A surge protector's base has to sense whether a healthy plug is in place, and this part passes that on to a microswitch. Take the upper face of the 1.2 mm thick pocket floor as datum, with the part's axis through a 2.3 mm square hole in it. A plug sets its own 1.5 mm thick floor on the datum, with a hole for the part that is 2.6 mm wide toward the switch and 2.8 mm across. A healthy plug's flag comes down from above and holds the part's top 2.2 mm above the datum, and in a fault it swings off sideways; without it, a spring must lift the part by 1 to 2 mm, and the floor must keep it captive. The switch's plunger is centred 7.3 mm to one side, its top 6.1 mm below the datum when pressed and 1.1 mm higher when free, and it bottoms 0.2 mm below the pressed position. Two ribs under the pocket floor, 2.3 mm apart, flank the way to the plunger from 2 to 5 mm off the axis, down to 5.6 mm below the datum. The spring, 2.6 mm outside and 2.1 mm inside, stands 11.1 mm below the datum and is 5.0 mm long when pressed. Below it a 1.9 mm guide hole runs down to 15.3 mm. It works at -40 to 80 °C beside mains parts; 30,000 a year.

One insulating piece can follow the flag, carry the spring and reach the switch. I mould it in PBT-GF30 V0. All its features lie about one middle plane, so two mould halves suffice without slides.

A 2 mm square post goes through the floor, and its top is rounded at 0.9 mm for the flag to slide off. A tapering arm reaches 8.5 mm sideways, 1.2 mm past the plunger's centre. Where it meets the post it is 3.4 mm high; that shoulder strikes the floor's underside after 1.5 mm of lift, which frees the switch's 1.1 mm.

Below, a 1.6 mm stem runs through the spring into the guide. At 9 mm long it stops 0.2 mm above the hole's end, so a hard push lands there as the plunger bottoms. With the pin raised, 2.5 mm of stem is still guided.

The part in OpenSCAD (millimetres):

```openscad
// Sensing pin. The origin is on the post's axis at the arm's underside,
// 6.1 mm below the brief's datum when the pin is pressed.
// Among the height constants, POCKET_Z is that datum.

$fn = 96;

eps = 0.01;
SIDES = [-1, 1];
WALL = 1.2;
POCKET_Z = 22.3;
CEILING_Z = POCKET_Z - WALL;
TAIL_Z = 24.5;
PIN_Y = 13.8;
PIN_W = 2;
PIN_TRAVEL = 1.5;
PIN_SPRING_Z = [11.2, 16.2];
PIN_STEM = 9;
SWITCH_AT = [-2, 6.5];

top = TAIL_Z - PIN_SPRING_Z[1];
collar = CEILING_Z - PIN_TRAVEL - PIN_SPRING_Z[1];
reach = SWITCH_AT[1] - PIN_Y - 1.2;
tip_r = 0.9;
stem_d = 1.6;
stem_chamfer = 0.3;

// An outline in y and z, extruded along x and centred on x = 0.
module prism_x(points, width) {
    rotate([90, 0, 90])
        linear_extrude(width, center = true)
            polygon(points);
}

// The square upper part, rounded across x at its top.
module post() {
    rotate([90, 0, 0])
        linear_extrude(PIN_W, center = true)
            hull() {
                translate([-PIN_W / 2, 0])
                    square([PIN_W, 1]);
                for (s = SIDES)
                    translate([s * (PIN_W / 2 - tip_r), top - tip_r])
                        circle(tip_r);
            }
}

// The round stem, chamfered at its lower end.
module stem() {
    r = stem_d / 2;
    rotate_extrude()
        polygon([
            [0, -PIN_STEM],
            [r - stem_chamfer, -PIN_STEM],
            [r, -PIN_STEM + stem_chamfer],
            [r, eps],
            [0, eps]
        ]);
}

union() {
    difference() {
        post();
        for (s = SIDES)  // lead-ins for the holes in the pocket's floor and the plug's
            prism_x([
                [s * (PIN_W / 2 + eps), top - 1 - 2 * eps],
                [s * (PIN_W / 2 + eps), top + 2 * eps],
                [s * (PIN_W / 4 - eps), top + 2 * eps]
            ], 2 * PIN_W);
    }
    prism_x([[reach, 0], [1.4, 0], [1.4, collar], [-2.5, collar], [reach, 1.4]], PIN_W);
    stem();
}
```
